For thighs from 45 to 60 cm, a wrap-round cuff needs a field on the outer face of its inner end, onto which a hook patch 56 x 38 mm can close. Measured from the middle of the cuff's rear, the patch's centre is 267 mm round one way; the other way, the cuff ends at 380 to 390 mm, its upper edge lies 6 mm above the datum from 105 to 274 mm and falls to 10 mm below it at the end, and its lower edge falls from 39 mm below at 115 mm to 68 mm below at the end. A binding covers 6 mm along these edges. The closure may see 125 N in shear, is opened daily and washed by machine; the need is 10,000 a year.

The girth range sets the length. At 60 cm the hook's centre lands 600 - 267 = 333 mm round, and at 45 cm it lands at 183 mm. The hook sits at a slant and needs about 30 mm each way, so the field must cover 153 to 363 mm. It runs from 133 to about 382 mm, which leaves some 20 mm spare at each end and suits thighs of 43 to 62 cm.

The outline follows the cuff's edges 8 mm inside them, so it clears the binding by 2 mm and uses the height there is. That is about 42 mm near the end, but only 30 mm at the inner limit, where a 38 mm hook overhangs slightly on thin thighs.

Nylon loop tape, 1 mm thick, is cut to this shape on a steel-rule die.

The part in CadQuery (millimetres):

```python
"""Right cuff loop."""

import math
import cadquery as cq

HOOK_T = 1
CUFF_AT, CUFF_T, CUFF_BIND_W = (94, -24, 35), 1, 6
CUFF_FACES = [(-7, 80, -3), (70, 86, -1), (112, 83, -1), (180, 92, -2), (246, 85, -3), (282, 85, -3)]  # the first, which carries the tongue, is as wide as the band
CUFF_R, CUFF_REAR_R = 70, 42
CUFF_EDGE = [(-115, -39, 900), (-268, -51, 900), (-380, -68, 18), (-390, -10, 18), (-274, 6, 600), (-105, 6, 200)]  # round the end that carries the loop
CUFF_LOOP_END, CUFF_LOOP_INSET = -131, 8  # drawn shut at 55 cm; the hook lands over its whole length on thighs of 43 to 62, but not over its whole width on thin ones
FAR = 500  # beyond the pattern


class Roll:
    """A strip of a cylinder between two flats."""

    def __init__(self, frame, onto, radius):
        there = cq.Plane(frame.inverse * onto)
        lean = cq.Vector(there.zDir.x, there.zDir.y, 0)
        angle = math.atan2(lean.Length, there.zDir.z)
        self.frame, self.radius, self.angle = frame, radius, math.degrees(angle)
        self.way = lean.normalized()
        self.along = cq.Vector(-self.way.y, self.way.x, 0)
        crease = there.origin.dot(there.zDir) / self.way.dot(there.zDir)
        self.start = self.way * (crease - radius * math.tan(angle / 2))
        self.length = radius * angle
        self.centre = self.start - cq.Vector(0, 0, radius)
        turn = cq.Location(cq.Vector(0, 0, 0), self.along, self.angle)
        self.next = frame * cq.Location(self.centre) * turn * cq.Location(self.centre * -1 - self.way * self.length)

    def run(self, p):
        return (p - self.start).dot(self.way)

    def point(self, p, lift):
        turn, r = self.run(p) / self.radius, self.radius + lift
        spread = (p - self.start).dot(self.along)
        return self.centre + self.way * (r * math.sin(turn)) + self.along * spread + cq.Vector(0, 0, r * math.cos(turn))

    def curve(self, edge, lift):
        shares = [(1 - math.cos(math.pi * k / 20)) / 2 for k in range(21)]
        return cq.Edge.makeSpline([self.point(edge.positionAt(t), lift) for t in shares], parameters=shares)

    def drape(self, face, lift, thick):
        """The solid that a part of the pattern becomes on the roll: a sector of a tube, trimmed square to its surface."""
        sector = (
            cq.Workplane(cq.Plane(self.centre, self.along, self.way))
            .moveTo(0, self.radius + lift + thick / 2)
            .rect(2 * FAR, thick)
            .revolve(self.angle, (0, 0, 0), (1, 0, 0))
            .val()
        )
        walls = [
            cq.Face.makeRuledSurface(self.curve(edge, lift - thick), self.curve(edge, lift + 2 * thick))
            for edge in face.Edges()
            if 1e-5 < self.run(edge.positionAt(0.5)) < self.length - 1e-5
        ]
        middle = self.point(face.Center(), lift + thick / 2)
        piece = next(s for s in sector.split(*walls).Solids() if s.isInside(middle))
        return piece.moved(self.frame)


def strip(start, way, low, high):
    """The part of the pattern's plane between two lines square to way."""
    along = cq.Vector(-way.y, way.x, 0)
    corners = [(low, -FAR), (high, -FAR), (high, FAR), (low, FAR)]
    return cq.Face.makeFromWires(cq.Wire.makePolygon([start + way * a + along * b for a, b in corners], close=True))


def outline(corners, inset):
    """A pattern that runs clockwise round corners (u, v, radius), inset from them, and closes straight."""
    points = [cq.Vector(u, v, 0) for u, v, _ in corners]
    ways = [(b - a).normalized() for a, b in zip(points, points[1:])]
    insets = [cq.Vector(way.y, -way.x, 0) * inset for way in ways]
    first, last = points[0] + insets[0], points[-1] + insets[-1]
    pattern = cq.Workplane("XY").moveTo(first.x, first.y)
    for k in range(1, len(corners) - 1):
        tangent = corners[k][2] * math.tan(ways[k - 1].getAngle(ways[k]) / 2)
        a = points[k] - ways[k - 1] * tangent + insets[k - 1]
        b = points[k] + ways[k] * tangent + insets[k]
        pattern = pattern.lineTo(a.x, a.y).tangentArcPoint((b.x, b.y), relative=False)
    return cq.Face.makeFromWires(pattern.lineTo(last.x, last.y).close().val())


def around(centre, bearing, distance, lean):
    """A plane that faces the back at bearing 0 and the right at 90; with a lean it faces upward."""
    a, b = math.radians(bearing), math.radians(lean)
    through = cq.Vector(*centre) + cq.Vector(distance * math.sin(a), -distance * math.cos(a), 0)
    return cq.Plane(through, (math.cos(a), math.sin(a), 0), (math.sin(a) * math.cos(b), -math.cos(a) * math.cos(b), math.sin(b)))


def cuff_face(k):
    return cq.Location(around(CUFF_AT, *CUFF_FACES[k]))


def flat_pieces(faces, frame, lift, thick):
    return [
        cq.Solid.extrudeLinear(face, cq.Vector(0, 0, thick)).moved(frame * cq.Location(cq.Vector(0, 0, lift)))
        for face in faces
    ]


def make_right_cuff_loop():
    end = CUFF_LOOP_END + CUFF_BIND_W - CUFF_LOOP_INSET
    pattern = outline(CUFF_EDGE, CUFF_LOOP_INSET).intersect(strip(cq.Vector(end, 0, 0), cq.Vector(-1, 0, 0), 0, FAR))

    # the cuff's flats and rolls, in the coordinates of its first flat
    home = cuff_face(0).inverse
    frame = cq.Location()
    pieces = []
    for k, radius in ((5, CUFF_REAR_R), (4, CUFF_R), (3, CUFF_R), (2, CUFF_R)):
        roll = Roll(frame, home * cuff_face(k), radius)
        before = pattern.intersect(strip(roll.start, roll.way, -FAR, 0))
        rolled = pattern.intersect(strip(roll.start, roll.way, 0, roll.length))
        pieces += flat_pieces(before.Faces(), frame, CUFF_T, HOOK_T)
        pieces += [roll.drape(face, CUFF_T, HOOK_T) for face in rolled.Faces()]
        pattern = pattern.intersect(strip(roll.start, roll.way, roll.length, roll.length + FAR))
        frame = roll.next
    pieces += flat_pieces(pattern.Faces(), frame, CUFF_T, HOOK_T)
    return cq.Workplane(obj=pieces[0].fuse(*pieces[1:]))


result = make_right_cuff_loop()
```
